- End fitting for a 3 mm push rod in a small linkage; it joins the rod to a pivot pin at right angles.
- Datum: pivot axis x; x = 0 is the face toward the lever; the rod leaves along -z.
- Rod: stainless, M3 thread 4.75 mm long on its end, which comes to rest 4 mm from the pivot axis. Its axis is at x = 2.5.
- Pin: stainless, M3 thread that reaches x = 4.8; its shoulder clamps a 7 mm washer on the face at x = 0.
- The rod's length must be adjustable to 0.25 mm when the linkage is set up. After that neither rod nor pin may turn in the fitting.
- Pull or push along the rod: 44 N.
- Light, indoors, 320 a year.

Both neighbours have M3 threads, so both holes are tapped M3. Half a turn on the rod then moves the pivot by 0.25 mm, which is the adjustment asked for. Afterwards a cyanoacrylate threadlocker fixes both threads. That decides the material: it bonds to nylon but not to acetal.

The eye is 5 mm thick and 6 mm wide, with a round head and a body that ends 8 mm from the pivot. The rod enters by 4 mm; its hole is tapped 4.75 mm deep and drilled to 5.5 mm, which leaves 1 mm before the pivot's thread. The pin's thread goes right through, so threadlocker can be wicked in at its tip from outside.

Beside the pivot hole 3 x 5 mm of nylon remains: 44 / 15 = 3 MPa. The eyes are milled from PA6 bar and their outer edges rounded to 0.5 mm.

CAD program (FreeCAD, mm):

```python
"""Rod eye. Of nylon, which takes the threadlocker. Its pivot is the x axis, its inner face is at x = 0, and the rod leaves toward -z.
Both holes are tapped M3; that of the pivot goes right through"""

import FreeCAD as App
import Part
from FreeCAD import Vector

M3 = 3
M3_CORE = 2.5
M3_CLEAR = 3.4
EYE_D, EYE_T, EYE_L, EYE_EDGE = 6, 5, 8, 0.5
EYE_TAPPED = 4.75
EYE_DRILLED = 5.5


def rim_edges(part):
    """The edges round a part's two faces that look along x."""
    return [e for e in part.Edges if e.BoundBox.XLength < 0.01]


r = EYE_D / 2
profile = Part.Wire([
    Part.Arc(Vector(0, r, 0), Vector(0, 0, r), Vector(0, -r, 0)).toShape(),
    Part.LineSegment(Vector(0, -r, 0), Vector(0, -r, -EYE_L)).toShape(),
    Part.LineSegment(Vector(0, -r, -EYE_L), Vector(0, r, -EYE_L)).toShape(),
    Part.LineSegment(Vector(0, r, -EYE_L), Vector(0, r, 0)).toShape(),
])
eye = Part.Face(profile).extrude(Vector(EYE_T, 0, 0))
eye = eye.makeFillet(EYE_EDGE, [e for e in rim_edges(eye) if e.CenterOfMass.z > 0.1 - EYE_L])

# the pivot's hole, countersunk at 90 degrees on both faces
eye = eye.cut(Part.makeCylinder(M3 / 2, EYE_T, Vector(0, 0, 0), Vector(1, 0, 0)))
for x, way in ((EYE_T, 1), (0, -1)):
    eye = eye.cut(Part.makeCone(M3_CLEAR / 2, 0, M3_CLEAR / 2, Vector(x, 0, 0), Vector(-way, 0, 0)))

# the rod's hole
rod_end = Vector(EYE_T / 2, 0, -EYE_L)
eye = eye.cut(Part.makeCylinder(M3 / 2, EYE_TAPPED, rod_end))
eye = eye.cut(Part.makeCylinder(M3_CORE / 2, EYE_DRILLED, rod_end))

result = eye
Part.show(result)
```
